Upstream half of a fan housing that locks by hand onto a filter box. Datum: centre of its outer face, z along the air, x toward the terminal chamber.
- Box: 207 mm opening; four 9 mm headed studs at radius 114.5, 22° plus quarter turns, heads from z 2.9 to 5.2, necks 3.5 mm; a 6° twist locks. The 2 mm floor has a slot with a catch tooth at (−129.5, −13) and room out to x −131.6 behind it.
- Rear half: meets at z 39.5, duct radius 105, outside 107.8 at the joint; 3.5 mm screws enter 10 mm at (0, ±111.5), (−111.5, 0), (171.5, 0). A 7.6 mm slot in its duct wall, at 7°, runs back from the joint; it is to be shut as far as z 69.5, and the motor's leads pass beyond.
- Wheel, 2,600 rpm: screw heads from z 11.4, collar of inner radius 83.9 from z 13.
- Terminals: x 131 to 165, from z 29.5; window 32 × 25 mm at (148, −24, 39.5), for a cover that snaps in behind its ends.

Whole unit, with filter box and grille, under 3 kg, 550 m³/h, mains inside (V0), guarding to ISO 13857. 60,000 a year.

Flange, duct, guard and half the terminal chamber come as one PA6-GF30 V0 moulding, stiff enough for ramps and a sprung arm, and drawn from a plain two-part mould.

The air enters over an 18 mm nozzle radius to a 158 mm throat, whose end reaches 3 mm into the wheel's collar. The closest gap is 1.4 mm, so four tabs centre the rear half.

ISO 13857 asks for 10 mm behind slots of up to 6 mm. Rings at 7.5 mm pitch with 1.6 mm bars leave 5.9 mm, and the guard's face at z 1 lies 10.4 mm ahead of the screw heads.

A tapered spigot finds the box's opening before the studs reach their keyholes. Ramps beside the slots rise to z 3.05, 0.15 mm more than the heads allow, and so clamp the flange. The catch is a peg on a 1.8 mm arm; a slot in the flange frees the arm and stops it after 3 mm, at 1.5 × 1.8 × 3 / 26² = 1.2% strain.

CAD program (CadQuery, mm):

```python
"""Inlet half."""

import cadquery as cq
from math import acos, cos, radians, sin, tan

WALL = 2
DRAFT = 0.6
DEPTH = 118.5
BOX_DEPTH = 33
OPENING_R = 103.6
FAN_SQUARE, CORNER_X, PLATE_T, DUCT_R, DUCT_T, SPIGOT_H = 226, 131, 2.5, 105, 3, 6.5
FAN_DEPTH = DEPTH - BOX_DEPTH - SPIGOT_H
SPLIT = FAN_DEPTH / 2
STUD_R, STUD_ANGLE, STUD_D, STUD_H, NECK_W, TWIST, HEAD_Z, CLAMP = 114.5, 22, 9, 5.2, 3.5, 6, 2.9, 0.15
CATCH_T = 1.8
CATCH_H = 8
CATCH_ROOT = 16
PEG_Y = -10
PEG_L = 5
THROAT_R = 79
NOZZLE_R = 18
NOZZLE_H = 16
GUARD_Z, GUARD_T, BAR_W, RING_PITCH = 1, 3, 1.6, 7.5
POSTS = [(0, 111.5), (-111.5, 0), (0, -111.5), (171.5, 0)]
POST_D = 12
POST_BORE = 8.4
SCREW_L = 13
PILOT_D = 3
POD_X = 178
POD_W = 44
POD_SHIFT = 2
POD_CHAMFER = 8
WINDOW_X = 148
WINDOW_L = 32
WINDOW_H = 25
LEAD_ANGLE = -7
CHANNEL_W = 7.6
CHANNEL_H = 9.5
QUARTERS = [90 * k for k in range(4)]


def spun(body, angle):
    """The body turned about z."""
    return body.rotate((0, 0, 0), (0, 0, 1), angle)


def block(w, h, z0, z1, at=(0, 0), r=0):
    """A drafted rectangle, w by h at z0."""
    plan = cq.Sketch().rect(w, h)
    if r:
        plan = plan.vertices().fillet(r).reset()
    return cq.Workplane(origin=(*at, z0)).placeSketch(plan).extrude(z1 - z0, taper=DRAFT)


def pin(d, z0, z1, at=(0, 0), angle=DRAFT):
    """A drafted circle, d across at z0."""
    return cq.Workplane(origin=(*at, z0)).circle(d / 2).extrude(z1 - z0, taper=angle)


def turned(points, arc=360):
    """An (r, z) section revolved about z."""
    return cq.Workplane("XZ").polyline(points).close().revolve(arc, (0, 0, 0), (0, 1, 0))


def across(points, width, x=0):
    """A (y, z) section drawn along x."""
    return cq.Workplane("YZ", origin=(x, 0, 0)).polyline(points).close().extrude(width / 2, both=True)


def pod(side, z0, z1, inset=0):
    """The terminal pod, drafted from z0 to z1 and shifted toward the side of its window."""
    x0, x, y, c = DUCT_R - 8, POD_X - inset, POD_W / 2 - inset, POD_CHAMFER - inset / 2
    plan = [(x0, -y), (x - c, -y), (x, c - y), (x, y - c), (x - c, y), (x0, y)]
    return cq.Workplane(origin=(0, side * POD_SHIFT, z0)).polyline(plan).close().extrude(z1 - z0, taper=DRAFT)


def post_bores(seat):
    """The hollows of the four screw posts, which end this far from the split."""
    return [pin(POST_BORE, 0, SPLIT - seat, at) for at in POSTS]


def fan_half(window_side):
    """What both halves share, so that either face locks on the box: flange, keyholes, catch, duct, pod and posts."""
    arm_x, arm_from, arm_to = CATCH_T / 2 - CORNER_X, PEG_Y - PEG_L / 2, CATCH_ROOT + 6
    lean, duct_out = SPLIT * tan(radians(DRAFT)), DUCT_R + DUCT_T + 0.2
    slot = turned([(STUD_R + a * (NECK_W / 2 + 0.6), z) for a, z in ((-1, 0), (1, 0), (1, STUD_H), (-1, STUD_H))], TWIST + 2.26)
    keyhole = spun(slot.union(pin(STUD_D + 1, 0, STUD_H, (STUD_R, 0), 0)), STUD_ANGLE - TWIST)
    wedge = spun(across([(-8, 2), (-8, PLATE_T), (0, HEAD_Z + CLAMP), (5, HEAD_Z + CLAMP), (5, 2)], STUD_D + 1, STUD_R), STUD_ANGLE)

    half = (
        spun(cq.Workplane().rect(FAN_SQUARE, FAN_SQUARE).extrude(PLATE_T), 45)
        .intersect(cq.Workplane().rect(2 * CORNER_X, 2 * CORNER_X).extrude(PLATE_T))
        .edges("|Z")
        .fillet(8)
    )
    # frees the catch's arm, and stops it after 3 mm
    half = half.cut(
        cq.Workplane(origin=(-CORNER_X, CATCH_ROOT - 34 / 2, 0))
        .rect(2 * CATCH_T + 6, 34)
        .extrude(PLATE_T)
        .edges("|Z")
        .fillet(1.5)
    )
    for angle in QUARTERS:  # these draw the flange tight under the studs' heads
        half = half.union(spun(wedge, angle))
    for angle in QUARTERS:
        half = half.cut(spun(keyhole, angle))

    half = half.union(pod(window_side, 0, SPLIT))
    half = half.cut(pod(window_side, SPLIT, PLATE_T, DUCT_T - lean))
    half = half.cut(pin(2 * DUCT_R + DUCT_T, SPLIT, PLATE_T, angle=0))
    half = half.union(turned([(DUCT_R, 0), (duct_out, 0), (duct_out - lean, SPLIT), (DUCT_R + lean, SPLIT)]))
    # finds the box's opening before the studs touch
    half = half.union(turned([(OPENING_R - r, z) for r, z in ((0.5, 0), (0.65, -WALL), (1.9, -SPIGOT_H), (2.95, -SPIGOT_H), (3.1, 0))]))
    for at in POSTS:
        half = half.union(pin(POST_D, 0, SPLIT, at))
    for length, depth in ((WINDOW_L, WINDOW_H / 2), (WINDOW_L + 4, 3)):  # the window, and a slot at each end for a blade to free the cover
        half = half.cut(block(length, 10, SPLIT, SPLIT - depth, (WINDOW_X, window_side * (POD_W / 2 + POD_SHIFT))))

    half = half.union(block(CATCH_T, arm_to - arm_from, 0, CATCH_H, (arm_x, (arm_to + arm_from) / 2)))
    half = half.union(block(CATCH_T, PEG_L, 0, -WALL - 1, (arm_x, PEG_Y)))
    return half.union(block(3.6, 9, 0, CATCH_H, (arm_x - 1, PEG_Y + 2.5), r=1.2))  # release button


def guard_rings(first, count, z0, z1):
    w, radii = BAR_W / 2, [first + RING_PITCH * k for k in range(count)]
    return [turned([(r - w, z0), (r + w, z0), (r + w - 0.05, z1), (r - w + 0.05, z1)]) for r in radii]


def inlet_mouth():
    """The room in front of the inlet guard's back, out to the middle of the nozzle's wall."""
    wall = [nozzle_point(NOZZLE_R - 1, radians(a)) for a in (0, 20, 40, 60)]
    return turned([(0, 0), (lip, 0), *wall, (THROAT_R + 1.2, NOZZLE_H), (THROAT_R - 0.3, NOZZLE_H), (THROAT_R - 1, back), (0, back)])


def nozzle_point(r, a):
    """The (r, z) point on the nozzle's arc of radius r, at the angle a from its lip."""
    return lip - r * sin(a), NOZZLE_R - r * cos(a)


lip, back, spokes = THROAT_R + NOZZLE_R, GUARD_Z + GUARD_T, 16
spoke = block(87, BAR_W + 0.4, NOZZLE_H, GUARD_Z, (51.5, 0)).intersect(inlet_mouth())
tab = [(DUCT_R + r, z) for r, z in ((2, 1), (7.5, 1), (5.2, SPLIT + 3), (3.6, SPLIT + 3), (3, SPLIT), (2, SPLIT))]

inlet = fan_half(-1).cut(pin(2 * lip, 0, PLATE_T, angle=0))

# nozzle
inner_r = NOZZLE_R - PLATE_T
outer_end, inner_end = [acos((NOZZLE_R - NOZZLE_H) / r) for r in (NOZZLE_R, inner_r)]
nozzle = (
    cq.Workplane("XZ")
    .moveTo(lip, 0)
    .threePointArc(nozzle_point(NOZZLE_R, outer_end / 2), nozzle_point(NOZZLE_R, outer_end))
    .lineTo(*nozzle_point(inner_r, inner_end))
    .threePointArc(nozzle_point(inner_r, inner_end / 2), (lip, PLATE_T))
    .close()
    .revolve(360, (0, 0, 0), (0, 1, 0))
)
inlet = inlet.union(nozzle)

guard = pin(21, back, GUARD_Z)
for k in range(spokes):
    guard = guard.union(spun(spoke, 360 / spokes * k))
for ring in guard_rings(17, 9, back, GUARD_Z):
    guard = guard.union(ring)
inlet = inlet.union(guard)

centring_tab = across(tab, 4).intersect(block(WALL + 0.6, 240, 0, SPLIT + 3))
for angle in QUARTERS:  # these centre the rear half
    inlet = inlet.union(spun(centring_tab, angle + 45))

# shuts the leads' slot in the rear half's duct
inlet = inlet.union(spun(block(2.2, CHANNEL_W - 0.4, SPLIT, FAN_DEPTH - CHANNEL_H, (DUCT_R + DUCT_T / 2, 0)), -LEAD_ANGLE))

for bore in post_bores(SCREW_L - 1) + [pin(PILOT_D, SPLIT, SPLIT - SCREW_L + 1, at) for at in POSTS]:
    inlet = inlet.cut(bore)

result = inlet
```
